Between the copper floor of a small furnace and the copper sensor that stands on it, something has to smooth the heater's pulses before they reach the measurement. The sensor is 25 mm across, weighs about 20 g and stands in a 30 mm chamber; from its centre, four M2 screws at (±2.8, ±8.5) clamp it down, and two ceramic tubes of 2.5 mm at (±5, 0) must slide through freely when it is lifted out. The part works at up to 600 °C, in nitrogen or oxygen; 200 a year.

Smoothing takes a thermal resistance in front of the sensor's heat capacity. A stainless 304 disc of 0.61 mm gives 0.61/(0.020 x 462) = 0.066 K/W. With 20 g of copper above it, about 8 J/K, the time constant is some 0.5 s, so quicker pulses are flattened. A copper disc of that thickness would give about 0.03 s and hardly help.

The disc is 25 mm across, like the sensor, so the whole contact face carries heat and 2.5 mm stays free all round in the chamber.

Screw holes of 2.2 mm clear the M2 screws. Holes of 2.9 mm leave 0.2 mm all round the ceramic tubes, so these slide out with the sensor.

It is cut by laser from strip and deburred, since a burr would hold the faces apart. The narrowest web, 2.45 mm at the rim, is four times the thickness.

CAD program (CadQuery, mm):

```python
"""Buffer plate."""

import cadquery as cq

CLEAR = {2: 2.2, 3: 3.4, 4: 4.5}
STACK_D = 25
BUFFER_T = 0.61
PLATFORMS = [(-5, 0), (5, 0)]
STACK_SCREWS = [(x, y) for x in (-2.8, 2.8) for y in (-8.5, 8.5)]
INSULATOR_CLEAR = 2.9


def stack_disc(height):
    return (
        cq.Workplane("XY")
        .circle(STACK_D / 2)
        .extrude(height)
        .cut(cq.Workplane("XY").pushPoints(STACK_SCREWS).circle(CLEAR[2] / 2).extrude(height))
    )


plate = stack_disc(BUFFER_T).cut(
    cq.Workplane("XY").pushPoints(PLATFORMS).circle(INSULATOR_CLEAR / 2).extrude(BUFFER_T)
)

result = plate
```
